To tension a conveyor belt, a pinion pushes the tail out through one of these on each side. The part is fixed to the tail's cross link and runs in a channel of the frame, 12 mm wide and 9.5 mm high. Lengths are from the link's face, heights from the channel's floor, which alone guides the part.

The pinion has 10 teeth of module 1, a pressure angle of 14.5 degrees and a profile shift of 0.5 mm. Its axis is 13.65 mm up and passes from 8 to 39 mm as the tail moves out. The link offers a 4.1 mm screw hole 4.75 mm up. A slot 4 mm wide in the floor starts 11.5 mm beyond the pinion's axis, seen from the link; it must stop the tail when the axis is at 39 mm.

The force is at most 280 N, by hand. Indoors; 4,000 a year.

The channel suggests a 9 x 9 mm bar: it lies on the floor with 0.5 mm free above and 1.5 mm a side. Its pitch line is then 8 mm up, 5.65 mm below the pinion's axis. The pinion needs 5.5 mm, so the mesh has 0.15 mm to spare.

Fourteen tooth gaps, from 7 to 48 mm, cover the pinion's path. With 280 N at a tooth's tip, the root sees 280 x 2.25 / (9 x 2.22² / 6) = 85 MPa, which C45 bears without hardening.

An M3 thread in the end face holds the rack to the link. The screw floats in its 4.1 mm hole, so the rack can settle on the floor before it is tightened.

A 3 mm cross-hole at 52 mm takes a stop pin that hangs into the floor's slot and meets its end with the tail fully out. The rack is sawn from bright square bar to 59 mm, cut, drilled and blackened.

The model, in FreeCAD:

```python
"""Rack. y = 0 is the link's face; z = 0 is the middle of the bar, 4.5 mm above the channel's floor."""

from math import pi, radians, tan
import FreeCAD as App
import Part
from FreeCAD import Vector

EAST = Vector(1, 0, 0)
NORTH = Vector(0, 1, 0)
DOWN = Vector(0, 0, -1)
PITCH = {3: 0.5, 4: 0.7, 5: 0.8, 6: 1, 8: 1.25}
SPINDLE_Y = 596
FRAME_WALL = 2.5
UNDER_Z = -13
SLOT_Z = 3
LINK_AT = 21
LINK_T = 8
MODULE, PRESSURE_ANGLE = 1, 14.5
PINION_TEETH = 10
PINION_SHIFT = 0.5
PINION_Y = -542
RACK_W = 9
RACK_L = 59
RACK_GAPS = range(-7, 7)
RACK_THREAD = 5
CHANNEL_H = RACK_W + 0.5
CHANNEL_Z = UNDER_Z + FRAME_WALL + CHANNEL_H / 2
RACK_Y = -SPINDLE_Y + LINK_AT + LINK_T / 2
RACK_LINE = SLOT_Z - MODULE * (PINION_TEETH / 2 + PINION_SHIFT)
RACK_Z = RACK_LINE + MODULE - RACK_W / 2
RACK_SCREW_Z = CHANNEL_Z
STOP_PIN_AT = 52
STOP_PIN_D = 3


def prism(points, way):
    """Extrudes a closed outline along way."""
    return Part.Face(Part.makePolygon(points + points[:1])).extrude(way)


def tapped(place, d, depth):
    """A blind tapped hole to the north, drilled three pitches deeper."""
    drill, end = d - PITCH[d], depth + 3 * PITCH[d]
    profile = [(0, 0), (d / 2, 0), (d / 2, depth), (drill / 2, depth), (drill / 2, end), (0, end + 0.3 * drill)]
    points = [place + Vector(r, y, 0) for r, y in profile]
    return Part.Face(Part.makePolygon(points + points[:1])).revolve(place, NORTH, 360)


top, lean, half = RACK_W / 2, tan(radians(PRESSURE_ANGLE)), pi * MODULE / 4
root, tip = half - 1.25 * MODULE * lean, half + MODULE * lean
floor = top - 2.25 * MODULE
gap = prism(
    [Vector(-top, -root, floor), Vector(-top, root, floor), Vector(-top, tip, top), Vector(-top, -tip, top)],
    EAST * RACK_W,
)
gaps = [gap.translated(Vector(0, PINION_Y - RACK_Y + k * pi * MODULE, 0)) for k in RACK_GAPS]

piece = Part.makeBox(RACK_W, RACK_L, RACK_W, Vector(-top, 0, -top))
piece = piece.cut(gaps)
piece = piece.cut(tapped(Vector(0, 0, RACK_SCREW_Z - RACK_Z), 3, RACK_THREAD))
piece = piece.cut(Part.makeCylinder(STOP_PIN_D / 2, RACK_W, Vector(0, STOP_PIN_AT, top), DOWN))

result = piece.removeSplitter()
Part.show(result)
```
